An antenna is screwed from outside onto a connector inside a plastic cover. This part holds the connector.

- Datum: the antenna's axis, at the level where two bosses in the cover end. They point down, 22.5 mm to each side of the axis, with 2.3 mm holes for tapping screws.
- Connector: SMA jack with a 1/4-36 thread (6.35 mm), an 8 mm hexagon below and an 8 mm nut, 2 mm high, above. The thread is 10 mm long and must leave at least 6 mm above the nut for the antenna.
- Free room: 29 mm each way along the line of the bosses, 10 mm to either side of it. On one side the cover's walls slant across both corners, from 3.5 mm off the line at 29 mm out to 10 mm off it at 22 mm out.
- Loads: a push of 20 N and a twist of 0.6 N m while the antenna is fitted. A cable gland takes the wind.
- Dry, sometimes damp. 3,000 needed yearly.

Two bosses and a connector between them ask for no more than a flat strip. It is laser cut from stainless 304, 1.5 mm thick, which doesn't rust in damp air.

The thickness comes from two sides. The thread is 10 mm long; less 1.5 for the plate and 2 for the nut, 6.5 mm is left for the antenna, which needs 6. And a 20 N push at the middle of the 45 mm span gives 0.23 N m. Beside the connector's hole 5.5 mm of width remains, so the stress is about 110 MPa, safely under yield.

The hole is 6.5 mm, close on the thread, so the jack stays on the antenna's axis, and the 8 mm hexagon and nut clamp on its rim. The twist of 0.6 N m puts only 13 N on each screw. The strip is 55 × 12 mm with 5 mm corners and two 3.4 mm screw holes, which leaves 1.5 mm free at each end. The corners must be round: they clear the slanting walls by about 1.25 mm, where square ones would run 0.8 mm into them.

CAD program (FreeCAD, mm):

```python
"""Jack plate. Its underside is z = 0; its top, z = 1.5, lies against the bosses, at the brief's datum."""

import FreeCAD as App
import Part
from FreeCAD import Vector

CLEAR_3 = 3.4
JACK_PLATE_L = 55
JACK_PLATE_W = 12
JACK_HOLE = 6.5
JACK_SCREW_X = 22.5
PLATE_R = 5
SHEET = 1.5

plate = Part.makeBox(JACK_PLATE_L, JACK_PLATE_W, SHEET, Vector(-JACK_PLATE_L / 2, -JACK_PLATE_W / 2, 0))
corners = [e for e in plate.Edges if abs(e.CenterOfMass.z - SHEET / 2) < 1e-6]
plate = plate.makeFillet(PLATE_R, corners)

holes = [Part.makeCylinder(JACK_HOLE / 2, SHEET)]
for x in (-JACK_SCREW_X, JACK_SCREW_X):
    holes.append(Part.makeCylinder(CLEAR_3 / 2, SHEET, Vector(x, 0, 0)))

result = plate.cut(holes)
Part.show(result)
```
